The control box of a welding carriage has a folded steel body with open sides. This part closes the left side and carries the circuit board. Positions are (back, up) in mm from the body's lower front corner.

- The body is 102 deep, 50 high in front and 120 at the back. A 45° slope runs from (0, 50) to (70, 120).
- M3 nuts sit in the body's flanges at (7.5, 41), (94.5, 10) and (94.5, 110).
- The board is 56 x 68, centred at (60, 42), with M3 fixings on a 48 x 60 rectangle. It stands 7 off the inner face.
- A control panel 1.5 thick lies on the slope, its edge 0.2 inside this part. The edge should be hidden.
- A foam strip is stuck to the inner face along the slope.
- Nothing of the board's fixing should need a tool from outside.

Indoor use with spatter and dust; 400 a year.

The job is a flat lid with a board on its back. The body already has the flanges, so this part needs no folds: it is 1 mm DC01 sheet, laser-cut and powder-coated.

Three 3.4 mm holes match the flange nuts. Four 4.2 mm holes at (36, 12), (84, 12), (36, 72) and (84, 72) take pressed-in pillars, 8 mm long, which stand 7 mm out of the inner face. The board can be screwed on at the bench, then goes in with the plate.

The sloping edge runs 3 mm higher than the body's slope, measured upright, which is 2.1 mm square to it. That covers the 1.5 mm edge of the panel. The corners are rounded to 1.5 mm so that they don't catch hands or sleeves.

CAD program (build123d, mm):

```python
"""Board side."""

import math
from build123d import *

SIDES = (-1, 1)
CLEAR = {2.5: 2.9, 3: 3.4, 4: 4.5, 5: 5.5, 6: 6.6, 8: 8.5}
CLINCH = {3: (4.2, 6.3, 1.5), 4: (5.4, 7.9, 2), 5: (6.4, 8.7, 2)}  # self-clinching nuts: hole, body, height
SHEET = 1
FLANGE_SCREW = 7.5
BOX_D = 102
BOX_FRONT = 50
BOX_H = 120
SLOPE = 45
SLOPE_L = (BOX_H - BOX_FRONT) / math.sin(math.radians(SLOPE))
RIDGE_Y = SLOPE_L * math.cos(math.radians(SLOPE))
BOX_SIDE_SCREWS = [(FLANGE_SCREW, 41), (BOX_D - FLANGE_SCREW, 10), (BOX_D - FLANGE_SCREW, 110)]
BOARD_W = 56
BOARD_H = 68
BOARD_AT = (60, 42)
BOARD_EDGE = 4
BOARD_HOLES = [(a * (BOARD_W / 2 - BOARD_EDGE), b * (BOARD_H / 2 - BOARD_EDGE)) for a in SIDES for b in SIDES]


def pierce(plane, places, d, depth):
    """Round holes through sheet that lies within depth of the plane."""
    with Locations(*[plane.location * Pos(p) for p in places]):
        Cylinder(d / 2, 2 * depth, mode=Mode.SUBTRACT)


def make_box_side():
    with BuildPart() as side:
        with BuildSketch() as outline:
            Polygon((0, 0), (BOX_D, 0), (BOX_D, BOX_H), (RIDGE_Y - 3, BOX_H), (0, BOX_FRONT + 3), align=None)
            fillet(outline.vertices(), 1.5)
            with Locations(*BOX_SIDE_SCREWS):
                Circle(CLEAR[3] / 2, mode=Mode.SUBTRACT)
        extrude(amount=SHEET)
    return side.part


PILLARS = [(BOARD_AT[0] + x, BOARD_AT[1] + y) for x, y in BOARD_HOLES]

with BuildPart() as side:
    add(make_box_side())
    pierce(Plane.XY, PILLARS, CLINCH[3][0], SHEET)

result = side.part
```
